A soft edge is wanted under a robot's hard side skirt, ahead of and partly beside the drive wheel, to meet kerbs and shelf feet first. Datum: floor on the centre line; x outward, y rearward, z up.

- Skirt: lower edge at z 58, wall 3.6 thick, outer face at x 295.7 there; nearly straight from the arch to y −150, then curving in to x 264 at y −245
- Rub rail on the skirt: y −70 to 46, z 63 to 95, standing out to x 302
- Glued to the skirt's inner face
- Runs from about y −260, near the skirt's front end, to the wheel arch at y 56
- Stands out at least 5 mm past the skirt, but not beyond x 310
- At least 40 mm above the floor, for sills
- Also holds a 3 mm thick, 24 mm wide rubber whisker, glued in upright across the robot at x 247, y −245
- The tyre's outer face is at x 262
- Scraping contact, water, detergent
- 3,000 a year

It has to yield and stand water, so it is moulded in EPDM. Compression moulding suits an open strip of this length.

The lip flares by 11 mm, which brings its foot to x 307.2: 11.5 mm outside the skirt and 5.2 mm outside the rub rail, so it touches first and is still within x 310. With a 9 mm flare the foot would be at x 305.2, only 3.2 mm past the rail at x 302, and miss the 5 mm wanted. The slots lie 2 mm inside the outer edge, which keeps it thin and soft. Its underside is 44 mm above the floor. A tongue rises 8 mm behind the skirt for the glue, and the skirt's edge rests on the strip below. The glue film has 0.6 mm along the side: the tongue's outer face is at x 291.5, the skirt's inner face at x 292.1. The strip follows the skirt's outline at z 20, and from there up to the glue the skirt tapers in by about 0.5 mm. Without an allowance for that, the film would have only about 0.1 mm, and the tongue, pushed up into place, would wipe the glue off. The tongue is 3.3 mm thick.

Seventeen slots, 11 × 4.4 mm at 17 mm pitch, run up through the flare. The outer edge then hangs on bridges only 6 mm wide and gives way to a light touch; a solid lip 19 mm deep would push back much harder.

Near the front a 40 × 14 mm block reaches inward. A 24 × 3 mm slot through it holds the whisker over the strip's full height.

CAD program (build123d, mm):

```python
"""Right guard."""

import math
from functools import cache
from build123d import *

SUB = Mode.SUBTRACT
UP = (0, 0, 1)
FAR = 600
WIDEST_Y = 20
SHELL_WALL = 3.6
SLOT_LOW = 141
SKIRT_LOW = 58
ARCH_Y = 56
SKIRT = [(20, 0, 296.2, -290, 335, 5.2, 4.5), (121, 0.3, 295, -290, 335, 5.2, 4.5), (SLOT_LOW, 0.3, 294.5, -380, 335, 2.9, 4.5), (200, 0, 294, -378, 335, 2.9, 4.5)]
SKIRT_FRONT = -266.5
GUARD_LOW, GUARD_FLARE, GUARD_ROOT, GUARD_LAP = 44, 11, 8, 8
WHISKER_Y, WHISKER_T = -245, 3


def oblong(u, v, width, height, radius=0):
    return [(u + a * width / 2, v + b * height / 2, radius) for a, b in ((-1, -1), (1, -1), (1, 1), (-1, 1))]


def outline(corners, inset=0):
    """A closed wire of lines and arcs through the corners, moved in by inset."""
    points = [Vector(c[0], c[1]) for c in corners]
    hand = math.copysign(1, sum(a.cross(b).Z for a, b in zip(points, points[1:] + points[:1])))
    turns = []
    for k, corner in enumerate(corners):
        u, v = (points[k] - points[k - 1]).normalized(), (points[(k + 1) % len(points)] - points[k]).normalized()
        angle = math.atan2(u.cross(v).Z, u.dot(v))
        if abs(angle) > 1e-6:
            at = points[k] + Vector(UP).cross(u + v) * (hand * inset / (1 + u.dot(v)))
            radius = max(corner[2] - inset * hand * math.copysign(1, angle), 0.5) if corner[2:] and corner[2] else 0
            reach = radius * math.tan(abs(angle) / 2)
            turns.append((at - u * reach, u, at + v * reach))
    edges = []
    for (start, way, end), following in zip(turns, turns[1:] + turns[:1]):
        if (end - start).length > 1e-6:
            edges.append(Edge.make_tangent_arc(start, way, end))
        if (following[0] - end).length > 1e-6:
            edges.append(Edge.make_line(end, following[0]))
    return Wire(edges)


def profile(corners, inset=0):
    face = Face(outline(corners, inset))
    return face if face.normal_at().Z > 0 else -face


def across(axis, at):
    """The plane square to "x", "y" or "z" at that coordinate, or a given plane moved along its normal."""
    return axis.offset(at) if isinstance(axis, Plane) else {"x": Plane.YZ.offset(at), "y": Plane.XZ.offset(-at), "z": Plane.XY.offset(at)}[axis]


def prism(axis, corners, start, end, inset=0):
    a, b = across(axis, start), across(axis, end)
    return Solid.extrude(a * profile(corners, inset), b.origin - a.origin)


def oval(half, front, rear, mid, n_front, n_rear=None, inset=0, seam=90):
    """Points round a full oval, from the angle seam on, moved in by inset."""
    points = []
    for k in range(48):
        c, s = math.cos(t := math.radians(seam + 7.5 * k)), math.sin(t)
        n, reach = (n_rear or n_front, rear - mid) if s > 0 else (n_front, mid - front)
        r = (abs(c) ** n + abs(s) ** n) ** (-1 / n)
        normal = Vector(math.copysign(abs(c) ** (n - 1), c) / half, math.copysign(abs(s) ** (n - 1), s) / reach).normalized()
        points.append(Vector(half * r * c, mid + reach * r * s) - normal * inset)
    return points


def ring(points, z):
    """A smooth level outline through the points, in four quarters."""
    points, quarter = [Vector(p.X, p.Y, z) for p in points * 2], len(points) // 4
    ways = [(after - before) / 2 for before, after in zip(points[-1:] + points, points[1:])]
    return Wire([Edge.make_spline(points[k:k + quarter + 1], [ways[k], ways[k + quarter]], parameters=list(range(quarter + 1)), scale=False) for k in range(0, 4 * quarter, quarter)])


def guard_ring(inset, z):
    _, _, half, front, rear, n, m = SKIRT[0]
    return ring(oval(half, front, rear, WIDEST_Y, n, m, inset), z)


@cache
def make_right_guard():
    with BuildPart() as guard:
        add(Solid.make_loft([guard_ring(inset, z) for inset, z in ((-GUARD_FLARE, GUARD_LOW), (-GUARD_FLARE, GUARD_LOW + 3), (-1, SKIRT_LOW))], ruled=True))
        add(Solid.make_loft([guard_ring(SHELL_WALL + 1.1, z) for z in (SKIRT_LOW - 1, SKIRT_LOW + GUARD_LAP)], ruled=True))  # glued inside the skirt: 0.6 for the glue, 0.5 for the skirt's taper
        add(Solid.make_loft([guard_ring(GUARD_ROOT, z) for z in (0, 100)], ruled=True), mode=SUB)
        add(prism("z", [(262, SKIRT_FRONT + 1.5), (FAR, SKIRT_FRONT + 1.5), (FAR, ARCH_Y), (262, ARCH_Y)], 0, 100), mode=Mode.INTERSECT)
        add(prism("z", oblong(249, WHISKER_Y, 40, 14, 3), GUARD_LOW, SKIRT_LOW))  # carries the whiskers
        add(prism("z", oblong(247, WHISKER_Y, 24, WHISKER_T), 0, 100), mode=SUB)
        path = guard_ring(-6.8, 0)
        for k in range(17):
            at = 0.632 + k * 17 / path.length
            add(prism(Plane(path.position_at(at), path.tangent_at(at), UP), oblong(0, 0, 11, 4.4, 1), 0, 100), mode=SUB)
    return guard.part


result = make_right_guard()
```
